- Stops the piston of a pneumatic clamp cylinder softly; one sits at each end of the piston.
- Front seat: round an 11.92 mm rod, against a 23 mm flange. It strikes the cover's flat end, which has a 12.6 mm opening.
- Rear seat: on a boss 1.2 mm high, 11.9 mm at its root and 12.5 mm at its rim. The rod's end stands 0.8 mm proud of the same face. It strikes the cylinder's flat floor.
- Force: 491 N at the front, 378 N at the rear. At 200 mm/s the front one also takes 0.21 J from the swinging arm.
- The front one ends the arm's swing, at 12.9° per mm, so it may give 0.7 mm at most.
- Air must pass round it in a 25 mm bore. Greasy compressed air.

- 8,000 a year.

Both seats are nearly the same diameter, so one flat ring serves both ends. It is cut on a steel-rule die from nitrile sheet, which stands grease. The sheet is 90 Shore A, because softness at the front turns directly into extra swing. Give at 491 N is estimated at 0.35 mm; that and the arm's impact are to be tested.

The 11.5 mm bore stretches by about 4% on the rod and on the boss root, so the ring holds itself without glue. At 2 mm thick it stands 0.8 mm beyond the boss and 1.2 mm beyond the rod's end, so rubber lands first. The 18 mm outside leaves 3.5 mm a side for air. At the front it presses on about 130 mm², or 3.8 MPa at full load.

The model, in OpenSCAD:

```openscad
// Bumper.

$fn = 96;

bumper_d = 18;
bumper_bore = 11.5;
bumper_t = 2;  // stretched on the rod and on the piston's boss
eps = 0.01;

module bumper() {
    difference() {
        cylinder(d = bumper_d, h = bumper_t);
        translate([0, 0, -eps])
            cylinder(d = bumper_bore, h = bumper_t + 2 * eps);
    }
}

bumper();
```
